A raised cover on the right flank of a leg press's front housing hides three service openings and gives the flat side some shape; 150 a year. Taking the lower front post as datum, x rearward and z up, the housing carries four posts, 90 mm long with M4 threads, at (0, 0), (−33, 345), (273, 193) and (563, 8), and the openings lie within x −60 to 45, z 32 to 257; x 90 to 505, z 12 to 272, without the upper rear corner beyond a line through (230, 272), (230, 159), (323, 159) and (505, 59); and x 13 to 43, z 297 to 387. A 2 mm trim plate is screwed on over the cover; an angle 87 mm deep on the housing, along the cover's upper edge, takes the 800 N of anyone who steps there. It may stand out up to 110 mm, is wiped with disinfectant, and must come off with hand tools.

At 150 a year a part over 800 mm long cannot pay for an injection mould, so it is vacuum-formed ABS on a single raised tool. That process wants draft and soft edges: the walls lean 3° and the outer edge has a 6 mm radius.

The outline is a taut line round three circles, which covers the three openings and all four posts without a tight corner. The shell is 93 mm deep with a nominal 3 mm wall, so its face lies on the ends of the 90 mm posts. The 800 N is not for the plastic: under a foot, the top sinks onto the angle close beneath it.

Four 6 mm holes give the M4 screws play for forming shrinkage, and the trim plate hides them. The rim is trimmed 0.4 mm short of the housing, so it does not rub the paint.

The part in CadQuery (millimetres):

```python
"""Right front pod: x runs forward, y up and z out from the housing's side; the lower front post is at (-155, 173).

The lists of circles and screws have x rearward; the program mirrors them.
"""

from math import acos, atan2, cos, degrees, hypot, radians, sin
import cadquery as cq

POD_DEPTH, POD_WALL, POD_EDGE, POD_DRAFT = 93, 3, 6, 3
FRONT_POD = [(123, 527, 86), (786, 167, 74), (143, 160, 67)]
FRONT_POD_SCREWS = [(122, 518), (428, 366), (718, 181), (155, 173)]
TRIM_GAP = 0.4  # between a formed shell's trimmed rim and what it covers
POD_HOLE = 6
POD_FLARE = 2.5  # the rim lies so far outside the listed circles; the draft brings the face about as far inside them


def polar(x, y, r, angle):
    return x + r * cos(radians(angle)), y + r * sin(radians(angle))


def taut(circles, inset=0):
    """The outline of a taut line round (x, y, radius) circles, taken counterclockwise."""
    rings = [(x, y, r - inset) for x, y, r in circles]
    following = rings[1:] + rings[:1]
    leave = [
        degrees(atan2(v - y, u - x) - acos((r - s) / hypot(u - x, v - y)))
        for (x, y, r), (u, v, s) in zip(rings, following)
    ]
    outline = cq.Workplane("XY").moveTo(*polar(*rings[0], leave[-1]))
    for k, (ring, after) in enumerate(zip(rings, following)):
        a, b = leave[k - 1], leave[k]
        outline = (
            outline
            .threePointArc(polar(*ring, a + (b - a) % 360 / 2), polar(*ring, b))
            .lineTo(*polar(*after, b))
        )
    return outline.close()


def pod_body(circles, wall):
    """A pod's outer body, or the room in it; the open side is at z = 0."""
    return (
        taut(circles, wall - POD_FLARE)
        .extrude(POD_DEPTH - wall, taper=POD_DRAFT)
        .faces(">Z").edges()
        .fillet(POD_EDGE - wall)
    )


circles = [(-x, z, r) for x, z, r in FRONT_POD]
screws = [(-x, z) for x, z in FRONT_POD_SCREWS]

trim = cq.Workplane("XY", origin=(0, 0, TRIM_GAP)).rect(2000, 2000).extrude(-10)

shell = pod_body(circles, 0).cut(pod_body(circles, POD_WALL)).cut(trim)

result = (
    shell
    .faces(">Z").workplane(origin=(0, 0, POD_DEPTH))
    .pushPoints(screws)
    .hole(POD_HOLE, 2 * POD_WALL)
)
```
